- Rear half of a clamp that holds a ball net's post on a column. The front half carries the post.
- Datum: the column's axis, x forward, heights from the clamp's underside.
- Column: 46 mm across.
- Cable tube: 12 mm across, at x = −31. It must be enclosed, but not squeezed.
- Rod behind the cable tube: 18 mm across, at x = −90. The clamp doesn't touch it.
- Front half: 34 mm high, joint face at x = +1, with 4.5 mm holes at y = ±30, height 17.
- The net's 20 N acts 445 mm ahead of the axis and tries to tear the front half off at its top.
- Column, cable tube and rod already stand when the clamp is fitted.
- 1,500 a year, in view, indoors.

The shape is the same at every height, so it is a 34 mm slice of an aluminium extrusion. Only the two screw holes are drilled.

The net's moment is 20 × 0.445 = 8.9 N m. Taken about the lower edge, 17 mm below the screws, that is 520 N, or 260 N for each. At 1,000 N of preload the 4 mm ears see 1,000 × 4.5 mm ÷ 91 mm³ = 50 MPa, which 6063-T6, with its yield of 170 MPa, carries easily.

The slot's 2.8 mm side walls do not. The column's push runs through its axis, so without friction the pull round the back must balance each screw's 1,000 × 30 = 30,000 N mm. Some 870 N of pull, 24.5 mm from the axis, leaves 8,700 N mm to bend each wall where it meets the shell: 8,700 ÷ 44 mm³, or about 200 MPa. The screws are therefore tightened to 600 N only, with 0.5 N m. That brings the walls down to about 120 MPa and is still over twice the net's 260 N.

A 3 mm shell reaches round the column. Its joint face stops at x = −1, which leaves 2 mm between the halves, so the screws squeeze the column and not each other's ears.

Behind the shell, a 12.4 mm slot with 2.8 mm walls encloses the cable tube with 0.2 mm of play a side. The slot opens towards the column, so the half can be pushed on from behind with both tubes standing. It is 39 mm deep and first goes in sideways, through the 44 mm between the cable tube and the rod.

CAD program (OpenSCAD, mm):

```openscad
// Net clamp rear.

$fn = 180;

TUBE_D = 46;
CONDUIT_X = -31;
CONDUIT_D = 12;
CLEAR_4 = 4.5;  // clearance hole for a 4 mm screw
CLAMP_WALL = 3;
CLAMP_HALF = 34;
CLAMP_SCREW_Y = 30;
CLAMP_EAR = 4;
CLAMP_H = 34;
CLAMP_GAP = 1;  // from the tube's middle plane to the clamp's face
FILLET = 0.8;
eps = 0.5;

// Rounds the outer and inner corners of a profile.
module round_corners(r) {
    offset(r = r) offset(delta = -r)
        offset(r = -r) offset(delta = r)
            children();
}

module rounded_rectangle(size, r) {
    offset(r = r)
        square([size[0] - 2 * r, size[1] - 2 * r], center = true);
}

module slot(length, d) {
    hull()
        for (x = [-length / 2, length / 2])
            translate([x, 0]) circle(d = d);
}

// Half of the net clamp: the rear one reaches round the conduit.
module clamp_section() {
    round_corners(FILLET)
        difference() {
            union() {
                circle(r = TUBE_D / 2 + CLAMP_WALL);
                square([2 * (CLAMP_GAP + CLAMP_EAR), 2 * CLAMP_HALF], center = true);
                translate([CONDUIT_X + 2, 0])
                    rounded_rectangle([22, CONDUIT_D + 2 * CLAMP_WALL], 3);
            }
            translate([CONDUIT_X + 10, 0])
                slot(20, CONDUIT_D + 0.4);
            circle(d = TUBE_D);
            translate([-CLAMP_GAP, -CLAMP_HALF - eps])
                square([TUBE_D, 2 * (CLAMP_HALF + eps)]);
        }
}

module clamp_holes() {
    for (y = [-CLAMP_SCREW_Y, CLAMP_SCREW_Y])
        translate([-(CLAMP_GAP + CLAMP_EAR) - eps, y, CLAMP_H / 2])
            rotate([0, 90, 0])
                cylinder(d = CLEAR_4, h = CLAMP_EAR + 2 * eps);
}

difference() {
    linear_extrude(height = CLAMP_H) clamp_section();
    clamp_holes();
}
```
